Two burners at the front of a propane hob each need a gas line from their tap. One tube should serve both sides, so 8,000 a year are needed.

Take the face of the tap's outlet as datum. The burner's port faces it 69 mm further back, 136 mm to one side (left on one burner, right on the other) and 12 mm lower. The axes of both ports run front to back.

- Both ports are M10 x 1 compression fittings for 6 mm tube, which goes 15 mm in, up to a stop.
- A tray lies 28 mm below the tap's outlet axis and the hob's top plate 9 mm above it.
- Gas: propane at 2.75 kPa for an injector of at most 0.65 mm bore, with no noticeable loss.
- The fittings must stay tight when the hob is handled.

The ports are parallel but offset, so the tube leaves one straight, steps aside and enters the other straight. The step is √(136² + 12²) = 136.5 mm. If I keep both bends in one plane and simply roll the tube about its end axis, the 12 mm drop comes free and the same tube serves left and right.

The ends are 99 mm apart along the ports: 69 mm between the faces and 15 mm inside each. The bends are right angles at 20 mm radius, a little over three diameters, which 3003 aluminium takes without kinking. That leaves 29.5 mm straight at each end, 14.5 mm of it outside the port, so the olive and nut sit on round, unbent tube.

A 1 mm wall gives a 4 mm bore, about 38 times the area of the largest injector. The tube is just cut and bent.

The model, in FreeCAD:

```python
"""Front tube. The origin is its end in the tap, 15 mm inside the outlet's face; y runs to the back and x along the step, so the tube is drawn flat, before it is rolled."""

import FreeCAD as App
import Part
from FreeCAD import Vector
from math import hypot, sqrt

TRAY_Z = -30
BURNER_X, WOK_Y, BURNER_ROWS = 252, 31, 208
FRONT_Y, REAR_Y = WOK_Y - BURNER_ROWS / 2, WOK_Y + BURNER_ROWS / 2
LAYOUT = [("Medium", -BURNER_X, FRONT_Y), ("Large", -BURNER_X, REAR_Y), ("Wok", 0, WOK_Y), ("Medium", BURNER_X, REAR_Y), ("Small", BURNER_X, FRONT_Y)]
PORT_Y = -38
PORT_Z = 16
PORT_SEAT = 15
KNOB_PITCH = 58
RAIL_T = 2
PIPE_D = 16
PIPE_Y = -204
PIPE_Z = TRAY_Z + RAIL_T + PIPE_D / 2
TAP_X = [KNOB_PITCH * i for i in range(-2, 3)]
OUTLET_Y = 24
OUTLET_Z = 18
TUBE_D, TUBE_WALL, TUBE_BEND = 6, 1, 20


def tube_offset(burner):
    """From a tap's outlet to its cup's port: across, along and up, between the ends of the tube."""
    _, x, y = LAYOUT[burner]
    return x - TAP_X[burner], y + PORT_Y - PIPE_Y - OUTLET_Y + 2 * PORT_SEAT, TRAY_Z + PORT_Z - PIPE_Z - OUTLET_Z


def tube_path(burner):
    """A corner burner's tube lies in one plane, and steps aside between two straights."""
    across, along, up = tube_offset(burner)
    step, lead = hypot(across, up), along / 2 if LAYOUT[burner][2] == FRONT_Y else 75
    return [(0, 0), (0, lead), (step, along - lead), (step, along)]


points = tube_path(0)
d = TUBE_D
wall = TUBE_WALL
radius = TUBE_BEND

# The front tube steps aside square to its two straights
start, (x1, y1), (x2, y2), end = points
a = Vector(*start, 0)
b = Vector(x1, y1 - radius, 0)
c = Vector(x1 + radius, y1, 0)
e = Vector(x2 - radius, y2, 0)
f = Vector(x2, y2 + radius, 0)
g = Vector(*end, 0)
k = radius / sqrt(2)
bend1_mid = Vector(x1 + radius - k, y1 - radius + k, 0)
bend2_mid = Vector(x2 - radius + k, y2 + radius - k, 0)
path = Part.Wire([
    Part.LineSegment(a, b).toShape(),
    Part.Arc(b, bend1_mid, c).toShape(),
    Part.LineSegment(c, e).toShape(),
    Part.Arc(e, bend2_mid, f).toShape(),
    Part.LineSegment(f, g).toShape(),
])


def sweep_circle(r):
    """A solid rod of radius r along the path."""
    profile = Part.Wire([Part.Circle(a, Vector(0, 1, 0), r).toShape()])
    return path.makePipeShell([profile], True, False)


result = sweep_circle(d / 2).cut(sweep_circle(d / 2 - wall))
Part.show(result)
```
